At each end of a motor's stator core, wire bends round twelve steel teeth. It must not touch steel there or slip off. Design the insulator; 5,000 a year cover both ends. Heights are from the core's end face.

- Core: bore 40 mm, teeth 5.4 mm wide, shoes out to 21.5 mm from the axis, slot floors at 28 mm.
- Three 1.5 mm holes in the core, 29.35 mm from the axis, 120° apart and in line with teeth. Six pegs 0.2 mm high, 1.5 mm across, stand at the same radius on the rear end, 60° apart, each 30° from the nearest hole.
- Wire 0.45 mm; the coil builds up 2.1 mm at the shoe and 3.6 mm at the yoke.
- Slot papers stand out 2.5 mm.
- At the rear, a circuit board lies at 7.4 mm. Its 24 pins, 0.6 mm thick, stand 20.84 mm from the axis, 7.5° either side of each tooth.
- Room: 62 mm bore up to 1.5 mm, then 59 mm.
- Soldering, then epoxy potting; trip at 150 °C.

One ring that covers all twelve teeth goes on in a single push, and the same moulding fits both ends. PPS-GF40 withstands the soldering and the 150 °C trip, and it fills thin walls.

Each tooth gets a cap 3.1 mm high, above the papers' 2.5 mm. Its edges have a 0.6 mm radius, more than the wire's thickness. The cap is hollow underneath, which keeps its top and sides near 1.2 mm, so they cool evenly. Its ends, where they join the guard and the yoke wall, are 2.5 and 2 mm thick and cool more slowly.

A guard on each shoe rises to 5.5 mm, above the coil's 3.1 + 2.1 mm. A wall at the yoke rises to 7.4 mm, above 3.1 + 3.6 mm, and carries the board. The pins press into 0.59 mm holes, 3 mm deep, in the guards.

The base ring is 61.4 mm across and 1.2 mm thick, so it fits the 62 mm step. Three pegs of 1.56 mm grip the 1.5 mm holes while the coils are wound, and shallow pits clear the core's own pegs. The guards and yoke walls have 0.6° of draft.

The model, in FreeCAD:

```python
"""Coil former A."""

import math
import FreeCAD as App
import Part
from FreeCAD import Vector

# Stator
interlock = (1.5, 0.2)  # half-sheared pegs that join the sheets to a pack: across, high
stator_d = 64
stator_bore = 40
tooth = 5.4
shoe = 1.5
slot_floor = 28
slot_mouth = 3.2
needle = 1.8  # room between two coils for the winding needle
former_base = 1.2
former_r = 0.6
former_h = 7.4
pin_d = 0.6

LEAD_IN = 0.6
TEETH = 12
GLUE = 0.05
LINER, CUFF, FORMER_DRAFT, FORMER_PEG, PEG_FIT, STACK_SHOULDER = 0.25, 2.5, 0.6, 3, 0.06, 1
TAIL_ANGLE = 7.5
PIN_GRIP = 3
PIN_FIT = 0.01
ORIGIN, X, Z = Vector(0, 0, 0), Vector(1, 0, 0), Vector(0, 0, 1)


def lean(depth, angle):
    return depth * math.tan(math.radians(angle))


def polar(r, angle):
    return r * math.cos(math.radians(angle)), r * math.sin(math.radians(angle))


def half_slot(x):
    """Half a tooth pitch, x from the axis."""
    return lean(x, 180 / TEETH)


def coil_build(x):
    """How thick a coil is, x from the axis."""
    return half_slot(x) - needle / 2 - tooth / 2 - LINER


shoe_x = stator_bore / 2 + shoe
step_r = stator_d / 2 - STACK_SHOULDER
former_d = 2 * step_r - 0.6
yoke_r = (slot_floor + former_d / 2) / 2
cap = CUFF + former_r
coil_span = shoe_x + 2 * LINER + GLUE, slot_floor - LINER
guard_h = round(cap + coil_build(coil_span[0]) + 0.3, 1)
wall_r = slot_floor + former_base
pin_r = round((stator_bore / 2 + shoe_x / math.cos(math.radians(TAIL_ANGLE))) / 2, 2)


def drafted_block(x_min, x_max, half_width, height, dx, dy):
    """A block standing on z = 0, whose top is drawn in by dx and dy on each side."""
    block = Part.makeWedge(
        x_min, 0, -half_width, dy - half_width, x_min + dx,
        x_max, height, half_width, half_width - dy, x_max - dx,
    )
    return block.rotated(ORIGIN, X, 90)


def stator_interlocks():
    return [polar(yoke_r, 30 + 60 * k) for k in range(6)]


def former_pegs():
    return [polar(yoke_r, 120 * k) for k in range(3)]


def tail_angles():
    return [360 / TEETH * k + way * TAIL_ANGLE for k in range(TEETH) for way in (-1, 1)]


def former_tooth():
    """On one tooth: a cap that the wire bends over, a guard on the shoe and a wall on the yoke."""
    wide, inner, floor = tooth / 2 - GLUE, shoe_x - GLUE, slot_floor + GLUE

    bend = Part.makeBox(floor - inner + 0.6, 2 * wide, cap, Vector(inner - 0.3, -wide, 0))
    top_edges = [
        e for e in bend.Edges
        if abs(e.CenterOfMass.z - cap) < 0.01 and abs(abs(e.CenterOfMass.y) - wide) < 0.01
    ]
    bend = bend.makeFillet(former_r, top_edges)

    draft = lean(guard_h, FORMER_DRAFT)
    bore_r = stator_bore / 2 + GLUE
    guard = drafted_block(0, inner, half_slot(shoe_x) - slot_mouth / 2 - 0.25, guard_h, draft, draft)
    # the cone's seam is turned away from the tooth
    guard = guard.cut(Part.makeCone(bore_r, bore_r + draft, guard_h).rotated(ORIGIN, Z, 180))

    wall_h = former_h - former_base
    draft = lean(wall_h, FORMER_DRAFT)
    wall = drafted_block(floor, floor + 2 * former_base, 0.6 * tooth, wall_h, draft, draft)
    wall = wall.common(Part.makeCone(wall_r, wall_r - draft, wall_h).rotated(ORIGIN, Z, 180))
    wall = wall.translated(Vector(0, 0, former_base))

    return bend.multiFuse([guard, wall]).removeSplitter()


def former_hollows():
    """Under the caps, for even walls, and over the pegs of the last sheet."""
    (inner, outer), (peg, high) = coil_span, interlock
    r, height = 0.6, cap - former_base
    draft = lean(height, 2 * FORMER_DRAFT)
    # centres of the rounded corners
    x = (outer - inner - 1) / 2 - r
    y = (tooth - 2 * former_base - 0.2) / 2 - r
    corners = [
        Part.makeCone(r, r - draft, height, ORIGIN, Z, 90)
        .rotated(ORIGIN, Z, 90 * k)
        .translated(Vector(cx, cy, 0))
        for k, (cx, cy) in enumerate([(x, y), (-x, y), (-x, -y), (x, -y)])
    ]
    along = drafted_block(-x, x, y + r, height, 0, draft)
    across = drafted_block(-x - r, x + r, y, height, draft, 0)
    hollow = along.multiFuse([across] + corners).removeSplitter()
    hollow = hollow.translated(Vector((inner + outer) / 2, 0, 0))

    hollows = [hollow.rotated(ORIGIN, Z, 360 / TEETH * k) for k in range(TEETH)]
    hollows += [
        Part.makeCylinder(peg / 2 + 0.15, high + 0.1, Vector(px, py, 0))
        for px, py in stator_interlocks()
    ]
    return hollows


def make_coil_former():
    """One ring for all twelve teeth, pegged into each end of the stack. The rear one takes the terminal pins."""
    corner_r = (slot_floor + GLUE) / math.cos(math.pi / TEETH)
    corners = [Vector(*polar(corner_r, 360 / TEETH * (k + 0.5)), 0) for k in range(TEETH)]
    opening = Part.Face(Part.makePolygon(corners + corners[:1])).extrude(Vector(0, 0, former_base))
    ring = Part.makeCylinder(former_d / 2, former_base).cut(opening)

    one_tooth = former_tooth()
    teeth = [one_tooth.rotated(ORIGIN, Z, 360 / TEETH * k) for k in range(TEETH)]

    pegs = []
    for x, y in former_pegs():
        peg = Part.makeCylinder((interlock[0] + PEG_FIT) / 2, FORMER_PEG, Vector(x, y, -FORMER_PEG))
        tip = [e for e in peg.Edges if abs(e.CenterOfMass.z + FORMER_PEG) < 0.01]
        pegs.append(peg.makeChamfer(LEAD_IN / 2, tip))

    former = ring.multiFuse(teeth + pegs).removeSplitter()

    pin_holes = [
        Part.makeCylinder((pin_d - PIN_FIT) / 2, PIN_GRIP, Vector(*polar(pin_r, a), guard_h - PIN_GRIP))
        for a in tail_angles()
    ]
    return former.cut(former_hollows() + pin_holes)


result = make_coil_former()
Part.show(result)
```
